- Part of the charging contacts at the back of a floor scrubber. It lets a screw clamp the outer contact plate to the cable lug inside without squeezing the plastic cover between them.
- Cover: ABS, 4 mm thick; its hole can be made to suit.
- Outside: a copper plate, 3 mm, with a 5.5 mm hole.
- Inside: a brass washer 15 mm across, then the lug and a lock nut.
- Screw: M5, clamping with about 4,000 N.
- Current: up to 50 A, through the sleeve.
- Damp air, warm during charging.
- 1,600 a year.

Plastic creeps under a screw, and a contact that loosens gets hot. The clamp therefore has to be metal all the way, and the sleeve must be slightly longer than the cover is thick: 4.2 mm against 4. The cover keeps 0.2 mm of play and carries no clamping force.

Free-cutting brass C360 conducts, does not rust and turns quickly from bar; only drilling, chamfering and parting off are needed.

The bore is 5.5 mm for the M5 screw. With 10 mm outside, the chamfered end faces keep 46 mm². That gives 4,000/46 = 87 MPa of pressure, which brass stands, and 50/46 = 1.1 A/mm². It also stays inside the 15 mm washer. The outer edges have 0.3 mm chamfers to enter the cover's 10.2 mm hole.

The model, in OpenSCAD:

```openscad
// Contact sleeve. It passes through the cover, so that plate, sleeve, washer and cable lug are clamped metal to metal.

$fn = 96;

WALL = 4;
CLEAR = 5.5;

SLEEVE_D = 10;
SLEEVE_L = WALL + 0.2;
CHAMFER = 0.3;

module sleeve() {
    rotate_extrude()
        polygon([
            [CLEAR / 2, 0],
            [SLEEVE_D / 2 - CHAMFER, 0],
            [SLEEVE_D / 2, CHAMFER],
            [SLEEVE_D / 2, SLEEVE_L - CHAMFER],
            [SLEEVE_D / 2 - CHAMFER, SLEEVE_L],
            [CLEAR / 2, SLEEVE_L]
        ]);
}

sleeve();
```
